An electric actuator lifts the coupling pin of a tow tractor. It needs a bracket above the coupling, on the upright hitch plate. The datum is the pin's axis; heights are from the floor.

- Hitch plate: S355, 130 mm wide here, its rear face 58 mm ahead of the axis.
- The actuator stands on the bracket at 610 mm. Its flange is 64 mm square and 6 mm thick, held by M6 × 16 screws 24 mm either side of the axis both ways. A round spigot of 31.7 mm, 6 mm long, centres it.
- The actuator's rod, 20 mm thick, passes down through the bracket. A wider sleeve on its end rises to 570 mm and needs 25 mm of free space above it.
- The actuator pushes or pulls with 600 N at most.
- Nothing may reach more than 45 mm behind the axis.
- The actuator must line up with the coupling's pin holes.
- Quantity: 150 a year.

This is a short cantilever. At the hitch plate 600 N gives 600 × 58 = 35 Nm, and a root 104 mm wide and 15 mm thick sees only 9 MPa. So thickness serves alignment and threads: 15 mm fills the space between 595 and 610 mm, takes the screws' 10 mm of thread, and hardly bends under the actuator.

The plate is a tongue that narrows from 104 to 80 mm, with 24 mm corners, and ends 40 mm behind the axis. At the root 13 mm of hitch plate remains on each side for the weld.

S355 matches the plate it is welded to. The outline is laser-cut from 16 mm plate. The 32 mm pilot hole and the four M6 holes are drilled after welding, in line with the coupling's pin holes, so weld distortion can't shift the actuator. It could still tilt it, since the flange stands on the top face. So in the same set-up the top is milled under the flange, square to the pin holes and down to 610 mm. The model shows the finished 15 mm throughout.

The model, in CadQuery:

```python
"""Hitch shelf. The pin's axis is x = y = 0, with +y to the rear; z = 0 is the underside, 595 mm above the floor."""

import cadquery as cq


def corners(dx, dy, centre=(0, 0)):
    return [(centre[0] + i * dx, centre[1] + j * dy) for j in SIDES for i in SIDES]


SIDES = (1, -1)
LENGTH = 1653
REAR_Y = 1515
REAR_T = 20
JAW_T = 15
HITCH_T = 20
HITCH_Y = REAR_Y + REAR_T
PIN_Y = LENGTH - 40
LIFT_PILOT = 32
LIFT_SCREWS = corners(24, 24)


def mirrored(half):
    """A whole outline from its +x half."""
    return half + [(-x, y) for x, y in reversed(half) if x]


def hitch_tongue():
    root, nose = HITCH_Y + HITCH_T - PIN_Y, LENGTH - PIN_Y
    return (
        cq.Workplane("XY")
        .polyline(mirrored([(52, root), (40, nose)]))
        .close()
        .extrude(JAW_T)
        .edges("|Z and >Y")
        .fillet(24)
    )


result = (
    hitch_tongue()
    .faces(">Z")
    .workplane(origin=(0, 0, 0))
    .hole(LIFT_PILOT)
    .pushPoints(LIFT_SCREWS)
    .hole(6)
)
```
